When a varistor overheats, its heat must melt a solder joint on the far side of a plastic wall. This electrode brings heat and current to that joint. Positions are (forward, up) in mm from the centre of the varistor's face.

1. The varistor is 25 square, with silvered faces and resin round the rim. A 5 kA surge puts up to 1.5 kV between its faces.
2. The wall is 1.2 thick and lies against the electrode. It has a 7.6 round window at (4.8, 3.4) and 1.8 pegs at (-6, 15) and (6, 15).
3. Beyond the window lies an arm's foot, 1.4 from the wall's near face. The solder disc between is 5 across and 0.3 thick, and melts at 138 °C.
4. Room on the wall: 12.7 forward, 13 back, 24 up, 12.7 down.
5. Drawing the cartridge pulls the electrode back with 30 N.
6. Surges reach 20 kA (8/20 µs).
7. Yearly need: 150,000.

Heat has to reach the joint quickly, so I want one piece of copper from the varistor to the solder. A progressive die stamps it from 0.8 mm copper ETP and embosses the pad. It is tinned, and soldered to the varistor at 220 °C, so that only the 138 °C joint lets go.

The pad stands 1.1 mm high, which with 0.3 mm of solder reaches the arm. Its top is 5 mm across, to match the solder disc. The flank widens to 7.2 mm and clears the window by 0.2 mm all round. At its thinnest the flank still has π x 5.4 x 0.566 = 9.6 mm² for the surge.

The plate is 21 mm wide and stays 2 mm inside the varistor's front, rear and lower edges, away from the other face's voltage. Only at the top does it pass the rim, by 5.5 mm, to reach the pegs. Its two 2 mm holes carry the 30 N at 30 / (2 x 1.8 x 0.8) = 10 MPa.

CAD program (OpenSCAD, mm):

```openscad
// Pad electrode.
// x runs to the right, from the varistor to the arm, with 0 in the middle of the wall; -y is forward, z up.
// The centre of the varistor's face, from which the brief counts, is at y = MOV_Y, z = MOV_Z.

$fn = 96;

COPPER_T = 0.8;
WEB = 1.2;
MOV_Y = -39.2;
MOV_Z = -5.9;
ELECTRODE = 21;
MOV_PEGS = [for (s = [1, -1]) [MOV_Y + s * 6, MOV_Z + 15]];
PIVOT_Y = -20;
PIVOT_Z = -2.5;
PAD_R = 24;
PAD_D = 5;
PAD_H = 1.1;
PAD_AT = [PIVOT_Y - PAD_R, PIVOT_Z];
PEG_D = 1.8;
CORNER_R = 2;
eps = 0.01;

// Sketch plane (y, z); it extrudes to the right.
module side(x) {
    translate([x, 0, 0]) rotate([90, 0, 90]) children();
}

// Round pins or holes.
module pins(places, d, amount) {
    for (at = places)
        translate(at) cylinder(h = amount, d = d);
}

module pad_electrode_plate() {
    translate([MOV_Y - ELECTRODE / 2, MOV_Z - ELECTRODE / 2])
        offset(r = CORNER_R)
            translate([CORNER_R, CORNER_R])
                square([ELECTRODE - 2 * CORNER_R, ELECTRODE + 7.5 - 2 * CORNER_R]);
}

// 45 degree cone, its foot extended by eps along the slope.
module pad_cone() {
    translate([PAD_AT[0], PAD_AT[1], -eps])
        cylinder(h = PAD_H + eps, r1 = PAD_D / 2 + PAD_H + eps, r2 = PAD_D / 2);
}

difference() {
    union() {
        side(-WEB / 2 - COPPER_T)
            linear_extrude(COPPER_T) pad_electrode_plate();
        side(-WEB / 2) pad_cone();
    }
    side(-WEB / 2 - COPPER_T - eps)
        pins(MOV_PEGS, PEG_D + 0.2, COPPER_T + 2 * eps);
    side(-WEB / 2 - COPPER_T) pad_cone();
}
```
